- Belly of a furry eight-legged flying toy; 50,000 a year. Datum in mm: floor z = 0, middle plane x = 0, head toward -y.
- Upper shell: meets it at z = 18. Its four 3 mm bosses end at (±6.2, -28, 19) and (±10.5, 40.3, 23).
- Eight leg roots: centred at (±11.0, -19.8), (±11.4, -12.2), (±11.0, -6.0) and (±7.2, -1.4), bearing at z = 21.4. Each may pull up with 130 N, when its foot is pushed up with 8 N.
- Circuit board: underside z = 19.4, 0.8 thick, 3.6 mm holes at (±10, 21) and (±10, 33.3). It must be kept from rotor vibration at 392 Hz.
- Cell: 7 x 25 x 37, with 7 mm behind it for plugs. It leaves downward for each charge; its cover closes at z = 5.9, on hooks at x = ±7.5 and an M2 screw at (0, 33.2).
- Lamp: 3 mm, at y = -33.8, shining 45 degrees down and forward.
- Switch lever: at (0, 42.2), 2 mm travel, worked from below.
- Wires: two of 0.6 mm pass under each root of the first and last pair; two of 1.2 mm run from the board down to the cell's plug.
- Barometer: on the board; it needs outside air.

The shell has to hold many things at set heights, so I mould it in ABS and let every opening face straight up or down. The mould then needs no slides. The outside is flocked.

Leg posts are 3.4 mm across at the top. A foot stands about 75 mm out from its root's inner end, and the screw 4.6 mm, so 8 N at the foot pulls the screw with 8 x 75 / 4.6 = 130 N. Around the thread of a 1.7 mm screw, 130 N gives 130 / 6.8 = 19 MPa, about half of what ABS bears. Each left post is tied to its right one by a 1.2 mm rib, on which the roots also bear.

The cell lies in a keel 26.4 mm wide and 46.2 mm long inside, with 1.2 mm walls and a 1 mm roof. Beside the waist, around (±12, 8), the keel stands outside the body and runs up to z = 18, so a plain roof would be a solid 18 - 15.1 = 2.9 mm there; such a lump sinks and cools slowly. I core each side from below, out of the cell's room, with a three-cornered pocket up to z = 17. That leaves 1 mm above the pocket, and at least 1 mm between it and the body's hollow, and between it and the notches of the last pair of roots. Under those notches the roof stays up to 17 - 15.1 = 1.9 mm thick. Beside two corners of each pocket, around (±8, 6.5) and (±13, 14), walls meet in small knots, still about 2.9 and 2.6 mm thick, which may sink a little. Windows in the roof form the ledges for the cover's hooks.

The board's posts have a shoulder at z = 17.9. That leaves 1.5 mm under the board for a soft ring, and the 3 mm post passes each hole with 0.3 mm to spare.

The lamp lies in a sloping trough that breaks through the jaws' floor.

The part in CadQuery (millimetres):

```python
"""Lower shell."""

import cadquery as cq
import math

WALL = 1
DRAFT = 1
SHELL_DRAFT = 2.5
PLAY = 0.1
SEAM_Z = 18  # where the two shells meet

# Swellings of the body: half the outline at the seam, the crown, and (height, fullness) below the seam
THORAX = ([(0, 7.5), (7.5, 6.3), (13, 2.3), (16.3, -4.5), (17.2, -13), (16.5, -21.5), (13.7, -28.7), (7.7, -32.9), (0, -34)], -13, (4.5, 3.2))
ABDOMEN = ([(0, 2), (4.2, 3.3), (8, 7), (11.6, 11.8), (14.6, 16), (18.4, 21.3), (21.7, 26.6), (22.9, 31.3), (21.4, 37.2), (17, 43.3), (9.3, 48.3), (0, 49.8)], 28, (10, 2.2))
JAWS = ([(0, -25), (4, -26), (6.6, -29), (7.3, -33), (7.3, -36.5), (6.6, -39.3), (5.1, -41.3), (3.2, -42), (1.4, -41.7), (0, -41.4)], -34, (3.8, 2.8))
FEELER = ([(0, 8.5), (2.7, 7.3), (4.1, 4.2), (4.4, 0), (4.1, -4.3), (2.8, -7.4), (0, -8.5)], 0, (3, 2.2))
FEELER_AT, FEELER_SPLAY = (11.9, -35.8), 17.5

FRONT_ROTOR, REAR_ROTOR = (35, -33.5), (34, 33.5)
FRONT_HEADING, REAR_HEADING = -29.7, 54.2
MIDDLE_LINES = [(-11.1, -5.5), (-9.5, 17.5)]  # where a leg's line crosses the middle plane, and its heading
FRONT_LINE = (FRONT_ROTOR[1] - FRONT_ROTOR[0] * math.tan(math.radians(FRONT_HEADING)), FRONT_HEADING)
REAR_LINE = (REAR_ROTOR[1] - REAR_ROTOR[0] * math.tan(math.radians(REAR_HEADING)), REAR_HEADING)
ROOT_Z, ROOT_W = 17, 7.6
# A leg's root, out from the middle plane, and how far it is turned away from its neighbour's
FRONT = (18.5, 0)
MIDDLE = (17.3, 0)
REAR = (19.7, 20)
RIB_T = 0.9
HIP_IN, BULKHEAD_IN = 2, 1.2  # the channel and its hollow end this far inside the leg's first row
SADDLE_EYE = 3.8
SADDLE_TAIL = 8.4
SADDLE_ROOF = 1.8
BEAM_T, BEAM_Z, BEAM_KNEE = 1.2, 21.4, SADDLE_TAIL + 0.9  # a rib runs from each left post to the right one, and the saddles lie on its top
LEG_SCREW_L = 6
LEG_PILOT_D = 1.3
LEG_POST_D = 3.4
GROOVE_L, GROOVE_W = 3.8, 2.8  # the motor's leads pass under the neck
TIP_ROOM = 0.6
PILOT_D = 1.1
CLEAR_D = 1.6
POST_D = 3
WELL_D, WELL_BOSS_D, WELL_FLOOR, PILOT_STEP = 3.2, 5.2, 1.1, 0.8
SHELL_SCREWS = [(side * x, y, z) for x, y, z in ((6.2, -28, 19), (10.5, 40.3, 23)) for side in (1, -1)]  # z: where the two bosses meet
CELL_T = 7
CELL_W = 25
CELL_L = 37
PAD_T = 3
PAD_SQUEEZE = 0.8
BAY_W, BAY_FRONT, BAY_R, BAY_WALL, PLUG_ROOM = CELL_W + 1.4, -16, 1.5, 1.2, 7
CELL_Y = BAY_FRONT + PAD_T - PAD_SQUEEZE
BAY_REAR = CELL_Y + CELL_L + PLUG_ROOM
ROOF_Z = 16.1
BAY_TOP_Z = ROOF_Z - WALL
CELL_Z = BAY_TOP_Z - CELL_T
KEEL_Z = CELL_Z - PAD_T + PAD_SQUEEZE
ROOF_GAP_X, ROOF_GAP_L, ROOF_GAP_W = 4.5, 16, 5  # the board's lead comes down through it
ROOF_CORE = [(12.9, 4.7), (12.9, 13.4), (8.7, 7.7)]  # corners of the left pocket in the keel's roof; 1 mm stays to the rear leg's notch and to the abdomen's hollow
HOOK_X, HOOK_W, HOOK_REACH, HOOK_T = 7.5, 4, 1.2, 1
DOOR_SCREW_Y, DOOR_EAR_D = BAY_REAR + 3, 6
INSERT_D, INSERT_L = 3, 3  # M2 brass insert, since the door is opened for every charge
VENT_W, VENT_L, VENT_X, VENT_Y = 1.3, 7, 4.8, 40.5
BOARD_Z, BOARD_T = 19.4, 0.8
BOARD_TOP_Z = BOARD_Z + BOARD_T
BOARD_SCREWS = [(side * 10, y) for y in (21, 33.3) for side in (1, -1)]
DAMPER_D, DAMPER_T, DAMPER_SQUEEZE = 5, 2, 0.5
SHOULDER_Z, BOARD_SCREW_Z = BOARD_Z - DAMPER_T + DAMPER_SQUEEZE, BOARD_TOP_Z + DAMPER_T - DAMPER_SQUEEZE
SWITCH_AT = (0, 42.2)
LEVER_X = 2
LEVER_Y = 1.5
LEVER_TRAVEL = 2
SOCKET_L = 5.9
CELL_SOCKET_Y = BAY_REAR - SOCKET_L / 2 - 0.5  # it hangs on a lead from the board, and comes 14 mm out of the bay with the cell
LAMP_D = 3
LAMP_Y, LAMP_Z, LAMP_TILT = -33.8, 17.4, 45  # front of its flange; it lights the floor just ahead
LAMP_SEAT_W, LAMP_WINDOW_L = 5.4, 5.3


def tan(degrees):
    return math.tan(math.radians(degrees))


def flow(marks, values, at):
    """A smooth curve through the values that never overshoots them."""
    rates = [(b - a) / (v - u) for a, b, u, v in zip(values, values[1:], marks, marks[1:])]
    slopes = [rates[0], *(2 * p * q / (p + q) if p * q > 0 else 0 for p, q in zip(rates, rates[1:])), rates[-1]]
    k = min(max(sum(mark <= at for mark in marks) - 1, 0), len(rates) - 1)
    step = marks[k + 1] - marks[k]
    t = (at - marks[k]) / step
    return (1 + 2 * t) * (1 - t) ** 2 * values[k] + t * t * (3 - 2 * t) * values[k + 1] + step * t * (1 - t) * ((1 - t) * slopes[k] - t * slopes[k + 1])


def peg(x, y, z0, z1, d, draft=0.5):
    """A round post or core pin from z0 to its tip at z1, where it is d across."""
    foot = d / 2 + abs(z1 - z0) * tan(draft)
    return cq.Solid.makeCone(foot, d / 2, abs(z1 - z0), cq.Vector(x, y, z0), cq.Vector(0, 0, z1 - z0))


def ruled_loft(x, y, sections):
    """A straight-sided solid through (height, sketch) sections."""
    sketches = [sketch.moved(cq.Location((x, y, z))) for z, sketch in sections]
    return cq.Workplane("XY").placeSketch(*sketches).loft(ruled=True).val()


def block(x, y, z0, z1, length, width, radius, draft=DRAFT):
    """A drafted block with round corners from z0 to z1; its sizes hold at z1."""
    grow = abs(z1 - z0) * tan(draft)
    return ruled_loft(x, y, [
        (z, cq.Sketch().rect(length + 2 * more, width + 2 * more).vertices().fillet(radius + more))
        for z, more in ((z0, grow), (z1, 0))
    ])


def beside(points, gaps):
    """The points of a path, each moved level to its left by its gap."""
    lefts = [cq.Vector(a.y - b.y, b.x - a.x).normalized() for a, b in zip(points, points[1:])]
    return [p + (a + b) * (gap / (1 + a.dot(b))) for p, gap, a, b in zip(points, gaps, [lefts[0], *lefts], [*lefts, lefts[-1]])]


def dome(form, wall=0.0):
    """One swelling below the seam; with wall, the room inside it."""
    half, crown_y, (height, full) = form
    height -= wall
    rim = cq.Edge.makeSpline([cq.Vector(x, y, 0) for x, y in half] + [cq.Vector(-x, y, 0) for x, y in half[-2:0:-1]], periodic=True)
    count = 20 if form is FEELER else 40
    crown = cq.Vector(0, crown_y, 0)
    inward = cq.Vector(0, 0, math.copysign(wall, half[0][1] - half[-1][1]))
    ring = [rim.positionAt(u) + rim.tangentAt(u).cross(inward) - crown for u in ((k + 1) % count / count for k in range(count))]
    reach = sum(p.Length for p in ring) / count
    turns = [k * math.pi / 2 / 600 for k in range(600)]
    fine = [(math.cos(t) ** (2 / full) * (1 - tan(SHELL_DRAFT) * height / reach * math.sin(t) ** (2 / full)), height * math.sin(t) ** (2 / full)) for t in turns]
    fine = [p for p in fine if p[0] > 0.03]
    run = [0]
    for a, b in zip(fine, fine[1:]):
        run.append(run[-1] + math.hypot((b[0] - a[0]) * reach, b[1] - a[1]))
    levels = [[flow(run, column, run[-1] * (k / 15) ** 1.25) for column in zip(*fine)] for k in range(16)]
    wires = []
    for size, z in levels:
        points = [crown + p * size + cq.Vector(0, 0, SEAM_Z - z) for p in ring]
        wires.append(cq.Wire.assembleEdges([cq.Edge.makeSpline(points, periodic=True, parameters=list(range(count + 1)))]))
    return cq.Solid.makeLoft(wires)


def body(wall=0.0):
    """Thorax, abdomen, jaws and feelers below the seam."""
    feeler = dome(FEELER, wall)
    feelers = [feeler.moved(cq.Location((side * FEELER_AT[0], FEELER_AT[1], 0), (0, 0, 1), side * FEELER_SPLAY)) for side in (1, -1)]
    return dome(THORAX, wall).fuse(dome(ABDOMEN, wall), dome(JAWS, wall), *feelers).clean()


def leg_place(line, side):
    y, heading = line
    return cq.Location((0, y, 0), (0, 0, 1), heading if side > 0 else 180 - heading)


def hip(leg, side=1):
    """Where a leg's channel ends and its saddle begins."""
    root, turn = leg
    return cq.Location((root - HIP_IN, 0, 0), (0, 0, 1), -side * turn)


def spot(place, x, z=0):
    """The point x along a place's own axis, and z up."""
    return cq.Vector(*(place * cq.Location((x, 0, z))).toTuple()[0])


LINES = ((FRONT, FRONT_LINE), (MIDDLE, MIDDLE_LINES[0]), (MIDDLE, MIDDLE_LINES[1]), (REAR, REAR_LINE))
LEGS = [(leg, leg_place(line, side)) for leg, line in LINES for side in (1, -1)]
NOTCHES = [spot(place, leg[0] - WALL / 2, ROOT_Z) for leg, place in LEGS]
HIPS = [leg_place(line, side) * hip(leg, side) for leg, line in LINES for side in (1, -1)]
LEG_SCREWS = [spot(at, -SADDLE_EYE, BEAM_Z + SADDLE_ROOF) for at in HIPS]
BAY_Y, BAY_L = (BAY_FRONT + BAY_REAR) / 2, BAY_REAR - BAY_FRONT
LAMP_PLACE = cq.Plane(cq.Location((0, LAMP_Y, LAMP_Z), (1, 0, 0), 180 - LAMP_TILT))


def lower_skin():
    """The belly, with the keel that holds the cell."""
    return body().fuse(
        block(0, BAY_Y, SEAM_Z, KEEL_Z, BAY_W + 2 * BAY_WALL, BAY_L + 2 * BAY_WALL, BAY_R + BAY_WALL)
    ).clean().fuse(
        peg(0, DOOR_SCREW_Y, KEEL_Z + 3.3, KEEL_Z, DOOR_EAR_D - 0.3, DRAFT)
    ).clean()


def leg_beam(left, right):
    """The posts of a left and a right leg, and the rib that ties them across the thorax."""
    line = [spot(at, -reach) for at, reach in ((left, SADDLE_EYE), (left, BEAM_KNEE), (right, BEAM_KNEE), (right, SADDLE_EYE))]
    foot = ROOF_Z - 4
    sections = []
    for z in (foot, BEAM_Z):
        half = BEAM_T / 2 + (BEAM_Z - z) * tan(0.5)
        points = [(p.x, p.y) for p in beside(line, [-half] * 4) + beside(line, [half] * 4)[::-1]]
        sections.append((z, cq.Sketch().polygon([*points, points[0]])))
    beam = cq.Workplane(obj=ruled_loft(0, 0, sections))
    for p in (line[0], line[-1]):
        beam = beam.union(cq.Workplane(obj=peg(p.x, p.y, foot, BEAM_Z, LEG_POST_D)).edges(">Z").chamfer(0.25))
    return beam.val()


def lower_posts():
    """What rises above the seam: the legs' posts and ribs, the board's posts, and those that meet the upper shell."""
    return [
        *(leg_beam(left, right) for left, right in zip(HIPS[::2], HIPS[1::2])),
        *(peg(x, y, KEEL_Z + 3, SHOULDER_Z, DAMPER_D - 0.6).fuse(peg(x, y, SHOULDER_Z, BOARD_SCREW_Z, POST_D - 0.04)) for x, y in BOARD_SCREWS),
        *(peg(x, y, KEEL_Z, z + PILOT_STEP, WELL_BOSS_D) for x, y, z in SHELL_SCREWS),
    ]


def lamp_cradle():
    slope = cq.Workplane(LAMP_PLACE).rect(30, 30).extrude(30)  # the flange bears on this slope
    return slope.intersect(cq.Workplane(obj=block(0, LAMP_Y, LAMP_Z - 4, LAMP_Z + 0.4, LAMP_SEAT_W, 5, 0.4))).val()


def lamp_trough():
    """The lamp lies in it, and shines out where it breaks through the jaws' floor."""
    r = (LAMP_D + 2 * PLAY) / 2
    front = cq.Plane(origin=(0, LAMP_Y - LAMP_WINDOW_L, LAMP_Z - 3), xDir=(1, 0, 0), normal=(0, 1, tan(2)))
    return (
        cq.Workplane(LAMP_PLACE)
        .workplane(offset=-0.3)
        .moveTo(-r, -0.1)
        .threePointArc((0, -r), (r, -0.1))
        .lineTo(r + 0.2, 6)
        .lineTo(-r - 0.2, 6)
        .close()
        .extrude(9)
        .intersect(cq.Workplane(front).rect(60, 60).extrude(60))
        .val()
    )


def lower_room(posts):
    return body(WALL).cut(
        block(0, BAY_Y, KEEL_Z, ROOF_Z, BAY_W + 2 * BAY_WALL - 0.3, BAY_L + 2 * BAY_WALL - 0.3, BAY_R + BAY_WALL - 0.15)  # the bay's walls and roof
    ).clean().cut(
        peg(0, DOOR_SCREW_Y, KEEL_Z, KEEL_Z + INSERT_L + TIP_ROOM + WALL, DOOR_EAR_D - 0.8), lamp_cradle()
    ).clean().cut(*posts).clean()


def lower_recesses():
    """What opens upward: pilot holes, sockets for the upper bosses, the legs' notches with the leads' grooves, the lamp's trough, and the windows over the door's ledges."""
    return [
        *(peg(p.x, p.y, BEAM_Z + 1, p.z - LEG_SCREW_L - TIP_ROOM, LEG_PILOT_D) for p in LEG_SCREWS),
        *(peg(x, y, BOARD_SCREW_Z + 1, ROOF_Z, PILOT_D - 0.08) for x, y in BOARD_SCREWS),
        *(peg(x, y, z + 2, z, POST_D + 3 * PLAY, 2) for x, y, z in SHELL_SCREWS),
        *(block(leg[0] - 1, 0, SEAM_Z + 0.5, ROOT_Z, 5.2, ROOT_W + 3 * PLAY, 0.2, 2).moved(place) for leg, place in LEGS),
        *(peg(at.x, at.y, SEAM_Z + 0.5, ROOT_Z, 3.4, 2) for at in ((a + b) * 0.5 for a, b in zip(NOTCHES[2:], NOTCHES[4:]))),  # one notch takes the three rear legs of a side
        *(block(leg[0] - BULKHEAD_IN, 0, SEAM_Z, ROOF_Z, GROOVE_L, GROOVE_W, 0.4, 2).moved(place) for leg, place in LEGS if leg != MIDDLE),
        *(block(side * HOOK_X, BAY_FRONT + HOOK_REACH / 2 + 0.05, ROOF_Z + 0.5, KEEL_Z + HOOK_T, HOOK_W + 0.8, HOOK_REACH + 0.3, 0.1, 0.6) for side in (1, -1)),
        lamp_trough(),
    ]


def roof_core(side):
    """A pocket in the keel's roof beside the waist, where the keel stands outside the body and runs up to the seam."""
    corners = [cq.Vector(side * x, y) for x, y in ROOF_CORE[::side]]
    foot, top = BAY_TOP_Z - 0.5, SEAM_Z - WALL
    sections = []
    for z, less in ((foot, 0), (top, (top - foot) * tan(DRAFT))):
        points = [(p.x, p.y) for p in beside([corners[-1], *corners, corners[0]], [less] * 5)[1:-1]]
        sections.append((z, cq.Sketch().polygon([*points, points[0]]).vertices().fillet(0.3 - less)))
    return ruled_loft(0, 0, sections)


def lower_pockets():
    """What opens downward: the cell's bay and the pockets in its roof, the screws' wells, the openings for the cell's lead and the switch, and the barometer's vents."""
    bay = block(0, BAY_Y, KEEL_Z - 1, BAY_TOP_Z, BAY_W - 0.3, BAY_L - 0.3, BAY_R - 0.15)
    bay = bay.cut(*(block(side * HOOK_X, BAY_FRONT + HOOK_REACH - 1, KEEL_Z + HOOK_T, KEEL_Z, HOOK_W + 0.4, 2, 0.2) for side in (1, -1))).clean()  # ledges for the door's hooks
    bay = bay.cut(*(block(side * BAY_W / 2, CELL_Y + CELL_L + 2 * PLAY + RIB_T / 2, ROOF_Z, CELL_Z, 7, RIB_T, 0.2, 0.6) for side in (1, -1))).clean()  # rear stops, behind the protection board
    return [
        bay,
        *(roof_core(side) for side in (1, -1)),
        peg(0, DOOR_SCREW_Y, KEEL_Z - 1, KEEL_Z + INSERT_L + TIP_ROOM, INSERT_D - 0.06),
        *(peg(x, y, KEEL_Z, z - WELL_FLOOR, WELL_D - 0.2) for x, y, z in SHELL_SCREWS),
        *(peg(x, y, z - 2, z + 0.5, CLEAR_D) for x, y, z in SHELL_SCREWS),
        *(peg(x, y, KEEL_Z, BAY_TOP_Z, DAMPER_D - 0.8 - 2 * WALL) for x, y in BOARD_SCREWS if y > BAY_REAR),  # core out the board's tall posts
        block(ROOF_GAP_X, CELL_SOCKET_Y + 0.3, BAY_TOP_Z - 1, ROOF_Z + 0.2, ROOF_GAP_L, ROOF_GAP_W, 0.6),
        block(*SWITCH_AT, KEEL_Z, SEAM_Z - 3, LEVER_X + LEVER_TRAVEL + 2, LEVER_Y + 1, 0.4),
        *(block(side * VENT_X, VENT_Y, KEEL_Z, SEAM_Z - 3, VENT_W, VENT_L, 0.5) for side in (1, -1)),
    ]


posts = lower_posts()
above_seam = cq.Solid.makeBox(120, 120, 20, cq.Vector(-60, -60, SEAM_Z))

shell = lower_skin().cut(lower_room(posts)).clean()
shell = shell.fuse(*(post.intersect(above_seam) for post in posts)).clean()
shell = shell.cut(*lower_pockets()).clean()
shell = shell.cut(*lower_recesses()).clean()

result = cq.Workplane(obj=shell)
```
